Design the face of a toy spider, with its eyes and mouthparts. A child will grab those: they are pulled with 70 N, and they mustn't prick.

Datum: x forward, y left, z up from the seam between the body's two shells, in mm. The lower shell ends at x 34.1, with a step at z -3.4 under the face. Behind that, two towers end at z 0.8, at (30, ±5.6). Bosses of the upper shell, 4 across, come down into them, and its ribs close the space over the towers at z 3.2. Its wall passes close outside the towers, and the lugs or whatever else lies on them must clear it: on the seam, the inside of that wall is an oval with shoulders (fullness 3), its middle at x 21, 14.1 from there to its ends and 11.1 to its sides. In front, the upper shell is cut out round the face, 0.15 clear of it. A rib of the lower shell stands from x 35.5 to 36.9, between y -5 and 5, up to z -0.6.

The face is put in from above before the upper shell closes. Indoor use, 500,000 a year.

Soft mouthparts decide the material. Plasticised PVC bends instead of pricking, and the whole face can be one moulding: a dome with eight eyes, two palps and two fangs. It is hollow from below, with a wall of about 1.5 mm.

Its back wall, 1.2 mm thick, drops behind the lower shell's rib. The pull goes into two lugs on that wall, 2.4 mm thick, which fill the space between towers and ribs. Each has a ring 7.4 mm across with a 4.3 mm hole round the boss, so the face can't leave while the shells are closed. At its narrowest the ring is 1.2 mm wide and takes a quarter of the pull: 17.5 / 2.9 = 6 MPa, twice that with one lug.

The weak place is a palp's neck, 2.1 mm across. Pulled at the tip it sees about 20 MPa, near the limit of soft PVC, so it has to be tested.

The part in build123d (millimetres):

```python
"""Head."""

import functools
import math
from build123d import *

WALL = 1.2
DRAFT = 1
PLAY = 0.15
THORAX = (21, 15.5, 12.5, 8.6, 3)
TUCK = 0.4
UPPER_WALL = 1
CROWN = (38, 51, 63, 74, 82, 86.5)  # latitudes of a dome's upper sections
FACE = (34.5, 7.8, 7.4, 9.5, 2.5)
FACE_WIDEST, FACE_UNDER = -2, -3.4
FACE_BACK = 34.1
FACE_WALL = 1.5
FACE_FILLET = 0.6
LUG_D, LUG_HOLE_D, LUG_T, LUG_NECK = 7.4, 4.3, 2.4, (3, 6)
CLEFT_R, CLEFT_Z, CLEFT_SLOPE = 0.7, 7.9, 11  # a furrow over the crown, between the upper eyes
EYES = [(38.2, 1.8, 6), (37.6, 4.5, 5.5), (39.9, 4.2, 3.5), (41.2, 1.5, 2.8)]
EYE_R, EYE_RISE = 1.4, 0.65
PALP = ([(36, 5.3, -2, 1.6), (39.4, 5.4, -2, 2), (42.2, 5.1, -2, 2.1), (44.7, 4.9, -3.3, 2.1), (48.2, 4.8, -6.4, 0.5)],
        [(2.4, 2.4, 2.4, 0), (2.5, 2.6, 2.5, 0), (2.5, 2.6, 2.5, 0), (2.6, 2.7, 2.2, 0)])
FANG = ([(39.6, 2.5, -2, 2.2), (42.2, 2.7, -2, 3.2), (44.7, 2.7, -3.3, 2.2), (46, 2.6, -4.4, 0.5)],
        [(2.6, 3, 3.2, 0), (3.2, 2.8, 2.3, 0), (2.2, 2, 1.6, 0)])
MOUTH_FORM = [(0.25, 0.5, 0.8, 1)] * 4
SPIGOT = 0.8
FRONT_SCREW_X, FRONT_SCREW_Y = 30, 5.6


def sin(degrees):
    return math.sin(math.radians(degrees))


def cos(degrees):
    return math.cos(math.radians(degrees))


def level(z):
    return Plane.XY.offset(z)


def oval(rear, front, half, fullness=2, points=24):
    """A smooth outline, symmetric about x. Fullness 2 is an ellipse, 3 has shoulders."""
    turns = [180 + 360 * k / points for k in range(points)]
    reach = [(abs(cos(t)) ** fullness + abs(sin(t)) ** fullness) ** (-1 / fullness) for t in turns]
    spots = [Vector((rear + front) / 2 + (front - rear) / 2 * r * cos(t), half * r * sin(t)) for t, r in zip(turns, reach)]
    return Face(Wire([Edge.make_spline(spots, periodic=True, parameters=list(range(points + 1)))]))


def stack(rows, fullness):
    """A loft through level ovals."""
    with BuildPart() as body:
        loft([Pos(0, 0, z) * oval(rear, front, half, fullness) for z, rear, front, half in rows])
    return body.part


def dome_rows(dome, widest, latitudes, grow=0):
    x, long, half, high, _ = dome
    return [(widest + (high + grow) * sin(a), x - (long + grow) * cos(a), x + (long + grow) * cos(a), (half + grow) * cos(a)) for a in latitudes]


def rim_row(dome, z, inset):
    x, long, half, _, _ = dome
    return z, x - long + inset, x + long - inset, half - inset


def rim(dome, inset=0):
    """A dome's outline on the seam."""
    return oval(*rim_row(dome, 0, TUCK + inset)[1:], dome[4])


def limb_sides(joints, forward):
    """At each joint, the level direction across the limb: it halves the bend there."""
    ways = [Vector(b[0] - a[0], b[1] - a[1]).normalized() for a, b in zip(joints, joints[1:])]
    mitres = [ways[0], (ways[0] * 2 + ways[1]), *(a + b for a, b in zip(ways[1:], ways[2:])), ways[-1]]
    return [Vector(0, 1) if forward else Vector(-m.Y, m.X).normalized() for m in mitres]


def segment_width(t, keys):
    """The width at t through (t, width) keys: rounded off into the necks, flowing in between."""
    k = max(i for i in range(len(keys) - 1) if keys[i][0] <= t)
    (t0, w0), (t1, w1) = keys[k], keys[k + 1]
    s = (t - t0) / (t1 - t0)
    ease = sin(90 * s) if k == 0 else 1 - cos(90 * s) if k == len(keys) - 2 else (1 - cos(180 * s)) / 2
    return w0 + (w1 - w0) * ease


def limb_section(joints, segments, forms, k, t, forward=False):
    """The upright plane across segment k at t, with the limb's half width and half height there."""
    sides = limb_sides(joints, forward)
    spots = [Vector(j[:3]) for j in joints]
    tall = [form[3] * (b - a).length / math.hypot(b.X - a.X, b.Y - a.Y) for a, b, form in zip(spots, spots[1:], forms)]
    neck_tall = [tall[0], *(min(a, b) for a, b in zip(tall, tall[1:])), tall[-1]]
    *widths, bow = segments[k]
    side = (sides[k] * (1 - t) + sides[k + 1] * t).normalized()
    middle = spots[k] * (1 - t) + spots[k + 1] * t + side * (bow * sin(180 * t))
    half = segment_width(t, list(zip((0, *forms[k][:3], 1), (joints[k][3], *widths, joints[k + 1][3])))) / 2
    at_neck = neck_tall[k] * (1 - t) + neck_tall[k + 1] * t
    high = half * (at_neck + (tall[k] - at_neck) * (1 - (2 * t - 1) ** 4))
    return Plane(middle, x_dir=(0, 0, 1), z_dir=side.cross(Vector(0, 0, 1))), half, high


def limb(joints, segments, forms, forward=False, sections=12):
    """A jointed limb: one loft a segment, through upright sections, so that it draws from a mould that follows its middle."""
    lofts = []
    for k in range(len(segments)):
        cuts = [limb_section(joints, segments, forms, k, (1 - cos(180 * i / sections)) / 2, forward) for i in range(sections + 1)]
        with BuildPart() as segment:
            loft([plane * oval(-high, high, half, 2.2, 12) for plane, half, high in cuts])
        lofts.append(segment.solid())
    return lofts[0].fuse(*lofts[1:], tol=1e-4)


def face_dome(grow=0):
    return stack([rim_row(FACE, FACE_UNDER - grow, 0.4 - grow), *dome_rows(FACE, FACE_WIDEST, (0, 12, 25, *CROWN), grow)], FACE[4])


def eye_centre(spot):
    """The middle of an eye's ball, sunk into the face under that spot."""
    x, long, half, high, fullness = FACE
    u, v, w = (spot[0] - x) / long, spot[1] / half, (spot[2] - FACE_WIDEST) / high
    out = math.hypot((u ** fullness + v ** fullness) ** (1 / fullness), w)
    on_skin = Vector(x + u * long / out, v * half / out, FACE_WIDEST + w * high / out)
    return on_skin - Vector(u / long, v / half, w / high).normalized() * (EYE_R - EYE_RISE)


def face_lugs():
    """In plan: a ring round each front screw boss, and its neck to the face's back wall."""
    with BuildSketch() as lugs:
        with Locations((FRONT_SCREW_X, FRONT_SCREW_Y)):
            Circle(LUG_D / 2)
        add(rim(THORAX, UPPER_WALL + 3 * PLAY), mode=Mode.INTERSECT)
        with Locations((FRONT_SCREW_X, LUG_NECK[0])):
            Rectangle(FACE_BACK + WALL / 2 - FRONT_SCREW_X, LUG_NECK[1] - LUG_NECK[0], align=Align.MIN)
        with Locations((FRONT_SCREW_X, FRONT_SCREW_Y)):
            Circle(LUG_HOLE_D / 2, mode=Mode.SUBTRACT)
        mirror(about=Plane.XZ)
    return lugs.sketch


@functools.cache
def face_skin():
    with BuildPart() as face:
        add(face_dome())
        split(bisect_by=Plane((FACE_BACK, 0, FACE_UNDER), z_dir=(cos(DRAFT), 0, -sin(DRAFT))), keep=Keep.TOP)
        with Locations(Pos(FACE_BACK, 0, CLEFT_Z) * Rot(0, 90 + CLEFT_SLOPE, 0)):
            Cylinder(CLEFT_R, 2 * FACE[1], rotation=(0, 0, 180), mode=Mode.SUBTRACT)
        with BuildSketch(level(SPIGOT)):
            add(face_lugs())
        extrude(amount=LUG_T)
        with Locations(*[(c.X, side * c.Y, c.Z) for c in map(eye_centre, EYES) for side in (1, -1)]):
            Sphere(EYE_R, rotation=(0, 0, 180))
        for part in (limb(*FANG, MOUTH_FORM, True, 8), limb(*PALP, MOUTH_FORM, True, 8)):
            add(part)
            mirror(part, about=Plane.XZ)
    return face.part


@functools.cache
def face_hollow():
    """Open below; it leaves a back wall, which hangs behind a rib of the lower shell and carries the lugs."""
    with BuildPart() as hollow:
        add(stack([rim_row(FACE, FACE_UNDER - 1, FACE_WALL - 0.1), *dome_rows(FACE, FACE_WIDEST, (12, 32, 50, 66, 78, 86), -FACE_WALL)], FACE[4]))
        split(bisect_by=Plane((FACE_BACK + WALL, 0, FACE_UNDER), z_dir=(cos(2 * DRAFT), 0, -sin(2 * DRAFT))), keep=Keep.TOP)
        back = hollow.faces().sort_by(Axis.X)[0]
        fillet(back.edges() - back.edges().sort_by(Axis.Z)[:1], FACE_FILLET)
    return hollow.part


with BuildPart() as face:
    add(face_skin())
    add(face_hollow(), mode=Mode.SUBTRACT)

result = face.part
```
